- What it does: edges and guards the access hole for a tail lock screw in the right flank of a drone, where a hex key goes in and out.
- Datum: centre of the hole on the skin's outer face.
- Hole: 11 mm in diameter, drilled downward and outward at 38.5° to the upright skin. On the flank it is 11 mm wide and 17.7 mm high.
- Skin: painted and thin. It curves inward about 0.25 mm at 11.5 mm above the datum and 0.45 mm at 11.5 mm below, and narrows toward the tail by about 0.05 mm per mm.
- The screw's 7 mm head must pass through.
- Loads: only knocks from the key.
- Seen from outside, in rain and sun.
- Needed: 60 a year.

A round hole drilled at a slant opens as an oval, so the rim is an oval too. Its opening is 16 mm high and 10 mm wide, a little smaller than the 17.7 × 11 mm hole, so that the key meets the rim before the skin's edge. The key and the screw's 7 mm head still pass.

The band is 3 mm wide at the sides and 3.5 mm at the top and bottom, which makes the piece 23 × 16 mm. It stands 1 mm thick on a 0.15 mm glue line, enough to take the key's knocks. The opening runs level while the key slants, so one matched to the hole, at 18 × 11 mm, shields the skin's edge only at the bottom: at the top the edge stands about 0.1 mm nearer the key than the rim, and at the sides they are flush. At 16 × 10 mm, and with the skin's curve counted, the rim covers the edge by about 0.5 mm at the top and sides and 1.2 mm at the bottom, where the screw's head clears it by about 0.8 mm.

The back has to fit a surface that curves one way and tapers the other. A flat ring would rock on it, so both faces follow the fuselage's form. Powder-printed PA12 gives that shape without a tool, and it is filled and painted with the body. Glue alone holds it, as nothing pulls on it.

The model, in CadQuery:

```python
"""Right lock bezel, drawn where it sits on the drone.

x runs toward the left wing, y aft and z up from the floor. The hole's centre on the skin lies at (-73.1, 930, 293.4).
"""

import math
import cadquery as cq

BOND = 0.15  # glue line
NOSE_Y, TAIL_Y = -824, 1236
BODY_ROWS = [  # y, half width, belly, crown, fullness above and below
    (NOSE_Y, 0, 292, 292, 2, 2),
    (-800, 32, 262, 326, 2, 2),
    (-740, 63, 235, 366, 2.1, 2.1),
    (-620, 97, 202, 412, 2.4, 2.3),
    (-450, 112, 178, 431, 2.8, 2.5),
    (-200, 118, 164, 433, 3.2, 2.6),
    (150, 112, 164, 422, 3.2, 2.6),
    (550, 92, 183, 394, 2.9, 2.5),
    (950, 72, 217, 373, 2.4, 2.3),
    (TAIL_Y, 55, 256, 366, 2, 2),
]
BODY_DRAFT = 1.5
TAIL_APEX, TAIL_ANGLE = 305, 38.5
TAIL_AT = cq.Location((0, 0, TAIL_APEX), (0, 1, 0), -TAIL_ANGLE)
TAIL_PIN_Y = 930
TAIL_LOCK_X = 50
LOCK_BEZEL = (23, 16), (16, 10), 1  # height and width of the outline and of the opening, which covers the skin's edge; thickness


def spline(points):
    return cq.Edge.makeSpline([cq.Vector(*p) for p in points], parameters=list(range(len(points))))


def fair_curve(xs, ys):
    """The natural cubic spline through the points, as a function."""
    h = [b - a for a, b in zip(xs, xs[1:])]
    slope = [(b - a) / d for a, b, d in zip(ys, ys[1:], h)]
    m = [0.0] * len(xs)
    for _ in range(40):
        for k in range(1, len(h)):
            m[k] = (6 * (slope[k] - slope[k - 1]) - h[k - 1] * m[k - 1] - h[k] * m[k + 1]) / (2 * (h[k - 1] + h[k]))

    def value(x):
        k = min(max(sum(x > v for v in xs) - 1, 0), len(h) - 1)
        t = x - xs[k]
        return ys[k] + t * (slope[k] - h[k] * (2 * m[k] + m[k + 1]) / 6) + t * t * m[k] / 2 + t**3 * (m[k + 1] - m[k]) / (6 * h[k])
    return value


BODY_LINES = [fair_curve([math.sqrt(r[0] - NOSE_Y) for r in BODY_ROWS], [r[k] for r in BODY_ROWS]) for k in range(1, 6)]


def station(y, inset=0.0):
    """Half width, middle height, half height and fullness of the fuselage at y, inset under its face."""
    here, on = ([line(math.sqrt(v - NOSE_Y)) for line in BODY_LINES] for v in (y, y + 0.01))
    w, low, top = (here[k] + way * inset * math.hypot(1, (on[k] - here[k]) / 0.01) for k, way in enumerate((-1, 1, -1)))
    return w, (low + top) / 2, (top - low) / 2, max(here[3], 2), max(here[4], 2)


def flank(y, inset=0.0, side=1):
    """The section's half from crown to belly; both lean away from the seam by the tool's draft."""
    w, mid, h, above, below = station(y, inset)
    points = []
    for k in range(25):
        s, c = math.sin(k * math.pi / 24), math.cos(k * math.pi / 24)
        n = above if c > 0 else below
        r = (abs(s) ** n + abs(c) ** n) ** (-1 / n)
        x = w * r * s
        points.append((side * x, y, mid + (h - x * math.tan(math.radians(BODY_DRAFT))) * r * c))
    return spline(points)


def to_skin(start, way):
    """Where a line from inside the fuselage meets its skin."""
    near, far = 0.0, 300.0
    for _ in range(30):
        p = start + way * ((near + far) / 2)
        w, mid, h, above, below = station(p.y)
        n = above if p.z > mid else below
        inside = abs(p.x / w) ** n + abs((p.z - mid) / (h - abs(p.x) * math.tan(math.radians(BODY_DRAFT)))) ** n < 1
        near, far = ((near + far) / 2, far) if inside else (near, (near + far) / 2)
    return p


def stations(y0, y1, count):
    """Evenly spread, but closer toward the nose."""
    a, b = math.sqrt(y0 - NOSE_Y), math.sqrt(y1 - NOSE_Y)
    return [NOSE_Y + (a + (b - a) * k / (count - 1)) ** 2 for k in range(count)]


def body_section(y, inset=0.0):
    return cq.Wire.assembleEdges([flank(y, inset), flank(y, inset, side=-1)])


def hull(y0, y1, inset=0.0):
    """A length of the fuselage's solid form."""
    sections = [body_section(y, inset) for y in stations(y0, y1, 4 + round((y1 - y0) / 70))]
    return cq.Workplane(obj=cq.Solid.makeLoft(sections))


def tail_point(x, y, z=0):
    return cq.Vector(*(TAIL_AT * cq.Location((x, y, z))).toTuple()[0])


LOCK_WAY = cq.Plane(TAIL_AT).zDir * -1
LOCK_HOLE_AT = to_skin(tail_point(TAIL_LOCK_X, TAIL_PIN_Y), LOCK_WAY)


def make_left_lock_bezel():
    """An oval rim round the way to the tail's lock screw."""
    (outline, opening, thick), span = LOCK_BEZEL, (TAIL_PIN_Y - 20, TAIL_PIN_Y + 20)
    rim = (
        cq.Workplane("YZ")
        .center(LOCK_HOLE_AT.y, LOCK_HOLE_AT.z)
        .ellipse(outline[1] / 2, outline[0] / 2)
        .ellipse(opening[1] / 2, opening[0] / 2)
        .extrude(130)
    )
    return hull(*span, -BOND - thick).intersect(rim).cut(hull(*span, -BOND))


left = make_left_lock_bezel()

result = left.mirror("YZ")
```
